Hirers lose filler caps, so this part ties a spraying drone's cap to its tank and still lets it be unscrewed and hung aside. From the neck's axis and the tank's face, the cap is 111 mm across and reaches from 10 to 37.6 mm; on its centre stands a breather with a neck 15 mm across and 2 mm high under a 26 mm head, which turns with the cap. The other end is held by a horizontal M3 screw, 60 mm from the axis and 5.75 mm up, across a gap 15 mm wide. The cap weighs under 0.1 kg, so a 5 g jolt pulls with 5 N; sun and crop chemicals act all season, and 1,000 are needed a year.

A strap that is bent many times a day wants a rubbery material, so I mould it in TPE. It is moulded in its fitted loop and lies relaxed when the cap is shut.

The upper end is an eye, 26 mm across with a 15.6 mm hole. At 1.5 mm thick it lies loosely in the breather's 2 mm neck, so the cap turns without winding up the strap. The lower end is a closed knuckle with a 3.2 mm hole on the M3 screw; its 14 mm width leaves 0.5 mm on each side of the gap.

Between them the strap runs 65 mm out, past the cap's edge, and turns down in a half circle of about 18 mm radius. The strip is some 125 mm long, enough for the cap to hang beside the neck. The eye is the weakest place: 10.4 x 1.5 = 15.6 mm², or 0.3 MPa at 5 N. The mould parts along the strap's middle, with a slide for the eye's hole.

The part in OpenSCAD (millimetres):

```openscad
// Cap tether. An eye on the breather, a loop, and a closed knuckle on the M3 screw. The neck's axis is z, from the tank's face up, and the screw lies towards +y.

$fn = 96;
eps = 0.1;

NECK_H = 28;
NECK_FLANGE = [108, 2.5];
CAP_LIFT = 10;
CAP_WALL = 3;
GASKET_T = 2;
CAP_ROOF = NECK_H + 0.8 * GASKET_T - CAP_LIFT;  // the gasket is squeezed by a fifth
CAP_CROWN = CAP_ROOF + CAP_WALL + 5;
BREATHER_NECK = [15, 2];
TETHER_W = 14;
TETHER_T = 1.5;
TETHER_EYE = 26;
TETHER_REACH = 65;
TETHER_HOLE = BREATHER_NECK[0] + 0.6;
COLLAR_H = 6.5;
COLLAR_SCREW_Y = 60;
COLLAR_SCREW_Z = NECK_FLANGE[1] + COLLAR_H / 2;
TETHER_PIN_R = 1.6;
TETHER_LOW = COLLAR_SCREW_Z - TETHER_PIN_R - TETHER_T;
TETHER_Z = CAP_LIFT + CAP_CROWN + 0.2;

reach = TETHER_REACH;
low = TETHER_LOW;
middle = (TETHER_Z + low + TETHER_T) / 2;
radius = (TETHER_Z - low + TETHER_T) / 2;

// Seen from above: the eye and the strap
module outline() {
    difference() {
        union() {
            circle(d = TETHER_EYE);
            translate([-TETHER_W / 2, 0])
                square([TETHER_W, reach + radius + eps]);
        }
        circle(d = TETHER_HOLE);
    }
}

// Seen from the side, y to the right and z up: the strap, the loop and the knuckle
module profile() {
    translate([-TETHER_EYE / 2 - eps, TETHER_Z])
        square([reach + TETHER_EYE / 2 + eps, TETHER_T]);
    translate([reach, middle])
        difference() {
            circle(radius);
            circle(radius - TETHER_T);
            translate([-radius - eps, -radius - eps])
                square([radius + eps, 2 * (radius + eps)]);
        }
    translate([COLLAR_SCREW_Y, COLLAR_SCREW_Z])
        difference() {
            circle(TETHER_PIN_R + TETHER_T);
            circle(TETHER_PIN_R);
        }
    translate([COLLAR_SCREW_Y, low])
        square([reach - COLLAR_SCREW_Y, TETHER_T]);
}

module tether() {
    intersection() {
        linear_extrude(TETHER_Z + TETHER_T + eps)
            outline();
        rotate([90, 0, 90])
            linear_extrude(TETHER_EYE + 2 * eps, center = true)
                profile();
    }
}

tether();
```
